Behind an opening in a robot's back lies a panel with its two buttons and the air outlet. One goes into each of 50 robots a year.

Datum: panel centre, x sideways, y up, front face outward.
- Two side plates carry it, with M3 threads in their edges at x = ±67, y = −26 and 14.
- The opening in the skin in front is 112 x 54 mm, centred. No gap may show round it.
- The skin is pushed on from behind. Two of its screw bosses, 11 mm across, slide past the panel's ends at y = 29, from x = ±70 outward. Above the opening it has a hollow for the fingers, whose underside lies at y = 32.8.
- Fan behind the panel: 40 mm square, centred at x = −32, with screws from behind on a 32 mm square.
- Power switch: 16 mm body at x = 1.
- Stop switch: its 16 mm body stands on a raised pod at x = 34 and passes through the panel. The pod is held from behind by two M3 screws, 17 mm above and below.
- A hand striking the stop button: 100 N.

All the features are holes in one plane, so this is a laser-cut plate of 6061-T6, 3 mm thick, with only the fan's threads tapped afterwards.

The blow on the stop button is the main load. The button sits 33 mm from one row of screws and 101 from the other, so the moment is 100 x 33 x 101 / 134 = 2,490 Nmm. Across the switch and pod holes 41 mm of the height remain, and the stress is 2,490 / (41 x 3² / 6) = 40 MPa, which 6061-T6 takes easily. The fan's M3 screws use the full 3 mm for their thread.

The middle is 120 x 64 mm, so it laps behind the opening by 4 mm at the sides and 5 mm above and below. Outside that it runs on to 144 mm for the side plates' screws. These ends reach up only to y = 23, so that the skin's bosses pass 0.5 mm above them.

The fan blows through five slots, 4 mm wide with 3 mm bars. The outer ones are only 20 mm long, because full-length slots would cut into the fan's screw holes.

The part in build123d (millimetres):

```python
"""Rear panel."""

import math
from typing import NamedTuple
from build123d import *

LEFT, RIGHT = -1, 1
SIDES = {LEFT: "left", RIGHT: "right"}
SHOULDER_Y = 150
CAP = "ISO4762"
SUNK = "ISO10642"
PITCH = {2: 0.4, 2.5: 0.45, 3: 0.5, 4: 0.7, 5: 0.8, 6: 1, 16: 1}
CLEARANCE = {2: 2.2, 2.5: 2.9, 3: 3.4, 4: 4.5, 5: 5.5, 6: 6.6}
HEAD = {2: 3.8, 2.5: 4.5, 3: 5.5, 4: 7, 5: 8.5, 6: 10}


class Screws(NamedTuple):
    """A group of like screws. Each seat lies on the joint face, its z toward the head; grip is the length that is clamped."""
    standard: str
    d: float
    length: float
    grip: float
    seats: tuple

    def on(self, place):
        return self._replace(seats=tuple(place * seat for seat in self.seats))


def bolt_circle(diameter, count, z=0, flip=False):
    return tuple(Rot(0, 0, 360 * (k + 0.5) / count) * Pos(diameter / 2, 0, z) * Rot(180 * flip, 0, 0) for k in range(count))


BRACKET_REACH = 38
TUBE_LENGTH = 42
PLATE_T = 6
PANEL_T = 3
FRAME_OUT = SHOULDER_Y - BRACKET_REACH - TUBE_LENGTH
FRAME_IN = FRAME_OUT - PLATE_T
HANDLE_Y = FRAME_IN + PLATE_T / 2
PANEL_H = 68
RECESS_W = 112
PANEL_SCREWS = Screws(CAP, 3, 10, PANEL_T, tuple(Pos(side * HANDLE_Y, up) for side in SIDES for up in (-26, 14)))
FAN = 40
FAN_AT = Pos(-32, 0) * Rot(180, 0, 0)
FAN_SCREWS = Screws(CAP, 3, 12, 9, tuple(Pos(x, y) for x in (-16, 16) for y in (-16, 16)))
POD = Pos(34, 0, PANEL_T)
POD_H = 16
POD_SCREWS = Screws(CAP, 3, 8, PANEL_T, bolt_circle(34, 2, flip=True))
BUTTON_D, BUTTONS = 16, {"Stop button": POD * Pos(0, 0, POD_H), "Power button": Pos(1, 0, PANEL_T)}


def disc(diameter, z0, z1, *places, mode=Mode.ADD):
    with Locations(*[place * Pos(0, 0, (z0 + z1) / 2) for place in places or [Pos()]]):
        Cylinder(diameter / 2, abs(z1 - z0), mode=mode)


def bore(diameter, z0, z1, *places):
    disc(diameter, z0, z1, *places, mode=Mode.SUBTRACT)


def clearance_holes(screws, room=0, play=0.5):
    """Holes in the clamped piece, countersunk or with a counterbore of that room above the grip."""
    bore(CLEARANCE[screws.d], -0.5, screws.grip + room, *screws.seats)
    if screws.standard == SUNK:
        rim, depth = 1.12 * screws.d + 1, 0.62 * screws.d + 1
        with Locations(*[s * Pos(0, 0, screws.grip + 1 - depth / 2) for s in screws.seats]):
            Cone(rim - depth, rim, depth, mode=Mode.SUBTRACT)
    elif room:
        bore(HEAD[screws.d] + play, screws.grip, screws.grip + room, *screws.seats)


def tapped_depth(screws):
    return math.ceil(screws.length - screws.grip + 4 * PITCH[screws.d])


def tapped_holes(screws, depth=None):
    bore(screws.d, 0, -(depth or tapped_depth(screws)), *screws.seats)


with BuildPart() as panel:
    with BuildSketch():
        RectangleRounded(2 * FRAME_OUT + 4, PANEL_H - 22, 2, align=(Align.CENTER, Align.CENTER))
        with Locations((0, -6)):
            RectangleRounded(2 * FRAME_OUT + 4, PANEL_H - 16, 2)
        RectangleRounded(RECESS_W + 8, PANEL_H - 4, 2)
        for k in range(-2, 3):
            with Locations((FAN_AT.position.X, 7 * k)):
                SlotOverall(FAN - 4 - 4 * k * k, 4, mode=Mode.SUBTRACT)
    extrude(amount=PANEL_T)
    bore(BUTTON_D + 0.3, 0, -PANEL_T, POD, BUTTONS["Power button"])
    clearance_holes(PANEL_SCREWS)
    clearance_holes(POD_SCREWS.on(POD))
    tapped_holes(FAN_SCREWS.on(FAN_AT))

result = panel.part
```
